The first gear of a small toy drive sits on the motor's shaft. It turns at 8,000 rpm with 0.6 mN m, and sees about 1 mN m when the drive's overload clutch slips.

Distances run outward from the motor's front face.
- The shaft is 2 mm, knurled, and 9.5 long. A bearing nose, 6 across, stands 1.6 high round it.
- The mating wheel has 32 teeth of module 0.5 and a profile shift of -0.35. It lies from 1.8 to 3.8, with its axis 10.5 mm away.
- The ratio is 3.2.
- The case leaves a round opening of 7 mm about the shaft.

The pinion must be pressed on without splitting, and must not creep loose. It should run quietly with a smear of grease. 300,000 are needed a year.

A ratio of 3.2 to 32 teeth gives 10 teeth, and (10 + 32) × 0.5 / 2 is just the 10.5 mm between the axes. Ten standard teeth are undercut and leave a thin ring round the bore. A shift of +0.35, which matches the wheel's -0.35, moves the root out to a radius of 2.05 mm. That leaves 1.07 mm over the bore instead of 0.9.

The bore is 1.95 for a press on the knurled 2 mm shaft, with a lead-in at both ends. The teeth need only the wheel's 2 mm of width; the pinion is 3.5 long for the sake of its grip, and sits from 1.7 to 5.2, just clear of the nose. Its tip is 6.2 across and runs free in the 7 mm opening.

At 1 mN m the tooth force is only 0.4 N. Injection moulded acetal is strong enough, runs quietly and gives a little when pressed on.

CAD program (OpenSCAD, mm):

```openscad
// Motor pinion. Z = 0 is its outer end, 5.2 from the motor's front face; Z runs toward the motor.

$fn = 96;
eps = 0.01;

module_size = 0.5;
shift = 0.35;
backlash = 0.1;
motor_teeth = 10;
pinion_l = 3.5;
motor_shaft = 2;

function polar(length, angle) = length * [cos(angle), sin(angle)];

// Points of the arc from p through q to r, less than half a turn.
function arc(p, q, r, steps = 12) =
    let (
        b = q - p,
        c = r - p,
        centre = p + [c.y * (b * b) - b.y * (c * c), b.x * (c * c) - c.x * (b * b)] / (2 * cross(b, c)),
        u = p - centre,
        v = r - centre,
        from = atan2(u.y, u.x),
        sweep = atan2(cross(u, v), u * v)
    )
    [for (i = [0:steps]) centre + polar(norm(u), from + sweep * i / steps)];

// Involute teeth of 20 degrees, one of them centred on +X.
module gear_outline(teeth, shift) {
    alpha = 20;
    pitch = module_size * teeth / 2;
    base = pitch * cos(alpha);
    root = pitch + module_size * (shift - 1.25);
    tip = pitch + module_size * (shift + (shift > 0 ? 0.85 : 1));
    thick = module_size * (PI / 2 + 2 * shift * tan(alpha)) - backlash / 2;

    function half(r) =
        let (a = acos(min(base / r, 1)))
        (thick / (2 * pitch) + tan(alpha) - tan(a)) * 180 / PI - alpha + a;

    start = max(root, base);
    middle = (start + tip) / 2;

    function flank(mid, way, radii) =
        let (p = [for (r = radii) polar(r, mid + way * half(r))])
        arc(p[0], p[1], p[2]);

    polygon([
        for (k = [0:teeth - 1])
            let (
                mid = 360 * k / teeth,
                foot = start > root
            )
            each concat(
                foot ? [polar(root, mid - half(start))] : [],
                flank(mid, -1, [start, middle, tip]),
                flank(mid, 1, [tip, middle, start]),
                foot ? [polar(root, mid + half(start))] : []
            )
    ]);
}

// A hole along Z from 0, with a lead-in at each end.
module bore(d, length, lead = 0.2) {
    r = d / 2;
    rotate_extrude()
        polygon([
            [0, -eps],
            [r + lead + eps, -eps],
            [r, lead],
            [r, length - lead],
            [r + lead + eps, length + eps],
            [0, length + eps]
        ]);
}

difference() {
    linear_extrude(pinion_l)
        gear_outline(motor_teeth, shift);
    bore(motor_shaft - 0.05, pinion_l);
}
```
